To set the volume of a pipette, the fingers turn this ring through up to 27 turns, against about 16 N mm at each click. It fits round a knob's rim, 13.4 mm across with two flats 11.6 mm apart, and sits on a 15 mm shoulder; measured from that shoulder, a 17.4 mm cap closes the space above at 2.9 mm. When the knob is pressed fully the ring sinks into a round well 18.8 mm wide without touching it. Yearly need is 20,000, and all must survive steam at 121 °C and wiping with 70% ethanol.

Finger force falls as the ring grows, and the well sets the limit. At 17.8 mm across, the ring needs 16 / 8.9 = 1.8 N at its edge and keeps 0.5 mm clear of the well all round.

The bore copies the rim with 0.05 mm of play a side, so its two flats carry the torque and no pin or glue is needed. The flats' ends are 6.7 mm apart, which makes the force on them 16 / 6.7 = 2.4 N. Unfilled PP carries that, and it withstands steam and ethanol.

The ring is 2.8 mm high in a 2.9 mm space, because a taller one could hold the cap off its seat. From 15.4 mm at the foot, close to the shoulder's size, the outside flares to its full width.

The model, in CadQuery:

```python
"""Knob ring."""

import math

import cadquery as cq

RING_Z = 215.2
CAP_Z = 218.1
RIM_R = 6.7
RIM_FLAT = 5.8

top = CAP_Z - RING_Z - 0.1

bore_r = RIM_R + 0.05
bore_y = RIM_FLAT + 0.05
bore_x = math.sqrt(bore_r**2 - bore_y**2)
bore = (
    cq.Workplane("XY")
    .moveTo(-bore_x, -bore_y)
    .lineTo(bore_x, -bore_y)
    .threePointArc((bore_r, 0), (bore_x, bore_y))
    .lineTo(-bore_x, bore_y)
    .threePointArc((-bore_r, 0), (-bore_x, -bore_y))
    .close()
    .extrude(top)
)

ring = (
    cq.Workplane("XZ")
    .polyline([(0, 0), (7.7, 0), (8.4, 0.9), (8.85, 2), (8.9, top), (0, top)])
    .close()
    .revolve(360, (0, 0, 0), (0, 1, 0))
    .cut(bore)
)

result = ring
```
